- Two identical pinions reverse the motion between the left and right suspension shafts of a rover. Design one; two are needed a year.
- Across the box, 0 is the middle; the plates' inner faces are at -22 and +22.
- This pinion drives the gear at +10 to +20: module 1.5, 33 teeth, 20 degrees. The same gear at -20 to -10 must stay free of it.
- It turns on a fixed 8 mm hardened pin, 38.25 mm from the gears' axis.
- Its twin sits on a pin 27 mm away, turned end for end, and the two mesh.
- Torque on each large gear: about 12 N m. Motion: slow, under 30 degrees each way.

The centre distances settle the teeth: 27 mm between equal pinions at module 1.5 means 18, and (33 + 18) x 1.5 / 2 = 38.25 mm agrees.

The teeth run from -6 to +20. That covers the full 10 mm of the large gear, gives 12 mm of mesh with the twin, and stops 4 mm short of the gear that must stay free. Tooth force is 12 / 0.02475 = 485 N; over 10 mm, with a form factor of 0.31, the root sees about 104 MPa. Heat-treated 42CrMo4 carries this without hardening after cutting.

A 13 mm hub extends to 0.2 mm from each plate, so the pinion locates itself without washers. It passes the other large gear with 5.5 mm to spare. The bore is reamed to 8.03 mm and runs directly on the pin, since the motion is slow and small. It is turned and then hobbed.

The part in FreeCAD (millimetres):

```python
"""Differential pinion."""

import FreeCAD as App
import Part
from FreeCAD import Vector
from math import acos, cos, pi, radians, sin, tan

LEAD_IN = 0.4
BACKLASH = 0.08
DIFF_MODULE = 1.5
PINION_TEETH = 18
DIFF_HALF = 22


def gear_outline(module, teeth, z=0):
    """Involute teeth of 20 degrees, the first on +x."""
    pitch = module * teeth / 2
    base, root, tip = pitch * cos(radians(20)), pitch - 1.25 * module, pitch + module
    roll = lambda r: tan(acos(base / r)) - acos(base / r) if r > base else 0
    half = lambda r: pi / 2 / teeth - BACKLASH / 2 / pitch + roll(pitch) - roll(r)
    low = max(base, root)

    def at(r, side, n):
        angle = 2 * pi * n / teeth + side * half(r)
        return Vector(r * cos(angle), r * sin(angle), z)

    edges = []
    for k in range(teeth):
        if low > root:
            edges.append(Part.LineSegment(at(root, -1, k), at(low, -1, k)).toShape())
        edges.append(Part.Arc(at(low, -1, k), at(pitch, -1, k), at(tip, -1, k)).toShape())
        edges.append(Part.LineSegment(at(tip, -1, k), at(tip, 1, k)).toShape())
        edges.append(Part.Arc(at(tip, 1, k), at(pitch, 1, k), at(low, 1, k)).toShape())
        if low > root:
            edges.append(Part.LineSegment(at(low, 1, k), at(root, 1, k)).toShape())
        edges.append(Part.LineSegment(at(root, 1, k), at(root, -1, (k + 1) % teeth)).toShape())
    return Part.Face(Part.Wire(edges))


def gear(module, teeth, z0, z1):
    """A toothed disc between z0 and z1, with a tooth on +x."""
    return gear_outline(module, teeth, z0).extrude(Vector(0, 0, z1 - z0))


DIFF_PINION_Z = (-6, 20)

pinion = gear(DIFF_MODULE, PINION_TEETH, *DIFF_PINION_Z)

shaft = Part.makeCylinder(13 / 2, 2 * (DIFF_HALF - 0.2), Vector(0, 0, 0.2 - DIFF_HALF))
rims = [e for e in shaft.Edges if isinstance(e.Curve, Part.Circle)]
shaft = shaft.makeChamfer(LEAD_IN, rims)
pinion = pinion.fuse(shaft).removeSplitter()

bore = Part.makeCylinder(8.03 / 2, 2 * DIFF_HALF, Vector(0, 0, -DIFF_HALF))
pinion = pinion.cut(bore)

result = pinion
Part.show(result)
```
